- The bottom of a floor-standing or wall-hung starter cabinet, and the lower rail of its door frame. Datum: middle of the width (x), front face (y), base (z).
- Side walls: inner faces at x = ±198.8; their front stiles are 24 wide. Back: inner face at y = 288.8.
- Door: lower edge at z = 24, edge flange 15 deep. Foam 8 thick on its back, at y = 1.5, is centred on z = 45.25 and must be squeezed by 2.5.
- Transformer, about 22 kg, on two supports, each 64 × 116 over its feet, centred at x = ±134, y = 215.
- Cable entry centred at y = 82: two grommets with 48 mm rims at x = ±36, in a plate on M5 studs at x = 0 and ±98, y = 40 and 124.
- Earth bar: M8 studs at x = −136, y = 52 and 136.
- Site anchors: four M10 at x = ±178, y = 60 and 255.
- Indoors, IP30; 1,200 a year.

One folded sheet serves as floor and as lower door rail, which saves a separate frame. It is 1.5 mm DC01, cut by laser, bent with gooseneck punches and powder-coated with the body.

The front rises 22 mm, which leaves a 2 mm gap under the door. It then turns back to form a gutter whose floor lies at y = 22, so the door's 15 mm flange has 7 mm behind it. The gutter's lip comes forward to y = 7. The foam reaches 1.5 + 8 = 9.5, so the lip presses it by 2.5 mm.

Flanges 14 mm high along the sides and rear give laps for spot welding. The rail's ends are mitred to meet the side stiles.

The cable opening is 170 × 64. It passes the 48 mm rims with 8 mm to spare in front and behind, and leaves 10 mm of sheet to the centres of the front and rear studs. Four 11 mm holes take the M10 anchors. Left open on a cabinet hung on a wall, these holes miss IP30, which must stop a 2.5 mm probe. So four plugs for 11 mm holes in 1.5 mm sheet are packed with each cabinet, and the installer presses them in from below when it is hung. They come loose, because their heads would keep a standing cabinet off its base.

CAD program (CadQuery, mm):

```python
"""Floor."""

import cadquery as cq

SKIN = 1.5  # roof, floor and door
WALL_T = 1.2  # sides and back
BEND = 2 * SKIN  # the room that a bend of door or body takes
WIDTH = 400
DEPTH = 290
STILE, HEAD = 24, 22  # front frame beside the door, and above and below it
REBATE, GUTTER, LIP_Y = 22, 24, 7  # gutter behind the door: its floor, width and the edge of its lip
CAP_FLANGE, CAP_FLANGE_Y = 14, 30  # welding flanges of roof and floor, and where they begin
RELIEF = 2
ANCHOR_D, ANCHOR_X, ANCHOR_Y = 11, 178, (60, 255)  # for M10 bolts, on a stand or over a cable trench; plugged on a wall
WALL_X, WALL_Y = WIDTH / 2 - WALL_T, DEPTH - WALL_T
OPENING_X = WIDTH / 2 - STILE
LIP_X, LIP_Z = OPENING_X - GUTTER, HEAD + GUTTER
GLAND_Y = 82
GLAND_OPENING = (170, 64)
GLAND_R = 5


def span(size, middle=0):
    return middle - size / 2, middle + size / 2


def block(x, y, z):
    """A pad or pocket between two values on each axis."""
    return (
        cq.Workplane()
        .box(abs(x[1] - x[0]), abs(y[1] - y[0]), abs(z[1] - z[0]))
        .translate((sum(x) / 2, sum(y) / 2, sum(z) / 2))
    )


def folded(plane, path, t):
    """The section of a sheet t thick whose middle follows path, with square bends of inside radius t."""
    path = [cq.Vector(*p) for p in path]
    section = plane
    for line in (path, path[::-1]):  # out along one face of the sheet, back along the other
        ways = [(b - a).normalized() for a, b in zip(line, line[1:])]
        lefts = [cq.Vector(-w.y, w.x) * (t / 2) for w in ways]
        start, finish = line[0] + lefts[0], line[-1] + lefts[-1]
        step = section.moveTo if line is path else section.lineTo
        section = step(start.x, start.y)
        for p, a, b, left_a, left_b in zip(line[1:], ways, ways[1:], lefts, lefts[1:]):
            corner = p + left_a + left_b
            r = t if a.cross(b).z > 0 else 2 * t
            before, after = corner - a * r, corner + b * r
            section = section.lineTo(before.x, before.y).tangentArcPoint((after.x, after.y), relative=False)
        section = section.lineTo(finish.x, finish.y)
    return section.close()


def mirrored(half):
    """A path and its mirror image across x = 0."""
    return [*half, *[(-x, y) for x, y in half[::-1]]]


MITRE = [(WIDTH / 2 - BEND, 0), (WIDTH / 2 - BEND, BEND), (OPENING_X + BEND, HEAD - BEND), (OPENING_X - SKIN, HEAD - BEND),
         (OPENING_X - SKIN, HEAD + SKIN), (LIP_X + BEND, LIP_Z - BEND), (LIP_X, LIP_Z - BEND), (LIP_X, LIP_Z)]


def body_end():
    """An end of the body with its rail of the frame; the outer face lies on z = 0."""
    m = SKIN / 2
    profile = [(LIP_Y, LIP_Z - m), (REBATE + m, LIP_Z - m), (REBATE + m, HEAD - m), (m, HEAD - m), (m, m), (CAP_FLANGE_Y, m)]
    outline = mirrored([*MITRE[:3], (OPENING_X, HEAD - BEND), (OPENING_X, HEAD + SKIN), *MITRE[4:]])  # the return runs on to the stiles
    end = (
        folded(cq.Workplane("YZ"), profile, SKIN)
        .extrude(WIDTH / 2, both=True)
        .intersect(cq.Workplane("XZ").polyline(outline).close().extrude(-DEPTH))
    )
    end = end.union(block(span(2 * WALL_X), (BEND + SKIN, CAP_FLANGE_Y - RELIEF), (0, SKIN)))
    sides = mirrored([(WALL_X - m, CAP_FLANGE), (WALL_X - m, m)])
    end = end.union(
        folded(cq.Workplane("XZ", origin=(0, CAP_FLANGE_Y, 0)), sides, SKIN).extrude(-(WALL_Y - BEND - CAP_FLANGE_Y))
    )
    back = [(CAP_FLANGE_Y, m), (WALL_Y - m, m), (WALL_Y - m, CAP_FLANGE)]
    end = end.union(folded(cq.Workplane("YZ"), back, SKIN).extrude(WALL_X - BEND, both=True))
    for side in (-1, 1):  # bend reliefs
        end = (
            end
            .cut(block((side * (OPENING_X - SKIN), side * WIDTH), (REBATE - BEND, CAP_FLANGE_Y), (CAP_FLANGE, LIP_Z)))
            .cut(block((side * (WALL_X - BEND - 1), side * WIDTH), (CAP_FLANGE_Y - RELIEF, CAP_FLANGE_Y), (0, CAP_FLANGE)))
            .cut(block((side * (WALL_X - BEND - 1), side * WIDTH), (WALL_Y - BEND - 1, DEPTH), (0, CAP_FLANGE)))
        )
    return end


gland = cq.Workplane(origin=(0, GLAND_Y, 0)).rect(*GLAND_OPENING).extrude(SKIN).edges("|Z").fillet(GLAND_R)
anchors = (
    cq.Workplane()
    .pushPoints([(side * ANCHOR_X, y) for side in (-1, 1) for y in ANCHOR_Y])
    .circle(ANCHOR_D / 2)
    .extrude(SKIN)
)
floor = body_end().cut(gland).cut(anchors)

result = floor
```
